- Job: joins a track sprocket to its drive shaft and runs in the sprocket's own bearing. Distances are outboard from the shaft's shoulder.
- Shaft: 30 mm, with a 1.5 mm fillet at the shoulder, ending at 56.35. Key 8 × 7 × 36, centred at 34, standing 3 mm out of the shaft.
- An M12 bolt with a 44 mm washer draws the part against the shoulder.
- Bearing: 50 × 90 × 23, inner ring from 7 to 30, held inboard by a DIN 471 circlip.
- Sprocket: 12.7 mm plate centred at 51, with a 44.3 mm bore and four M10 × 25 bolts on a 70 mm circle, put in from outboard.
- Load: 5 kN radial at the sprocket and 170 N m peak, both ways.
- Wet and gritty.
- 600 a year.

Everything here must run true to one axis, so I turn the part from C45 bar, with bearing seat, circlip groove and bore in one chucking.

The seat is 50.02 mm for a press fit. Its groove ends at 7 mm and a 57 mm shoulder stands at 30 mm, so the bearing is held both ways. A 92 mm flange, 10 mm thick, takes the four M10 threads. Its inner face lies at 34.65, and the bolts' tips stop 2.3 mm short of the bearing.

A 44 mm spigot centres the sprocket, and the bolts only clamp it. The part is 57.35 mm long, 1 mm more than the shaft, so the draw washer presses on the hub and not on the shaft's end.

At peak the key carries 170 / 0.015 = 11.3 kN. Over 28 × 3 mm of flank that is 135 MPa, which is why I use C45. A 1.7 mm lead in the bore clears the shaft's fillet.

The part in CadQuery (millimetres):

```python
"""Sprocket hub."""

import cadquery as cq

T12 = 12.7
KEYS = {25: (8, 7, 4, 3.3), 30: (8, 7, 4, 3.3), 35: (10, 8, 5, 3.3)}  # DIN 6885 by shaft: width, height, depth in the shaft and in the hub

TRACK_X = 386
BEARING_PRESS = 0.02
HUB_X, HUB_FLANGE, HUB_BOLTS, HUB_BORE, SPIGOT = 335, 10, 35, 30, 44
HUB_FACE = TRACK_X - T12 / 2 - HUB_X
HUB_LENGTH = HUB_FACE + T12
DRIVE_FILLET = 1.5
HUB_BEARING = (50, 90, 23)
HUB_BEARING_X = 342
ABUTMENT = 57
CIRCLIP, CIRCLIP_GROOVE = (47, 57, 2), 2.15  # DIN 471 50

HUB_GROOVE, HUB_SEAT = (HUB_BEARING_X - HUB_X - CIRCLIP_GROOVE, HUB_BEARING_X - HUB_X), HUB_BEARING_X - HUB_X + HUB_BEARING[2]

r, flange, lead = HUB_BORE / 2, HUB_FACE - HUB_FLANGE, DRIVE_FILLET + 0.2
seat, (near, far) = (HUB_BEARING[0] + BEARING_PRESS) / 2, HUB_GROOVE
width, *_, depth = KEYS[HUB_BORE]

hub = (
    cq.Workplane("XZ")
    .polyline([
        (r, lead), (r + lead, 0), (seat - 1, 0), (seat, 1),
        (seat, near), (CIRCLIP[0] / 2, near), (CIRCLIP[0] / 2, far), (seat, far),
        (seat, HUB_SEAT), (ABUTMENT / 2, HUB_SEAT), (ABUTMENT / 2, flange),
        (45, flange), (46, flange + 1), (46, HUB_FACE),
        (SPIGOT / 2, HUB_FACE), (SPIGOT / 2, HUB_LENGTH - 1), (SPIGOT / 2 - 1, HUB_LENGTH), (r, HUB_LENGTH),
    ])
    .close()
    .revolve(360, (0, 0, 0), (0, 1, 0))
)

keyway = cq.Workplane("XY").box(r + depth, width, HUB_LENGTH, centered=(False, True, False))
bolt_holes = (
    cq.Workplane("XY", origin=(0, 0, flange))
    .polarArray(HUB_BOLTS, 45, 360, 4)
    .circle(10 / 2)
    .extrude(HUB_FLANGE)
)

result = hub.cut(keyway).cut(bolt_holes)
```
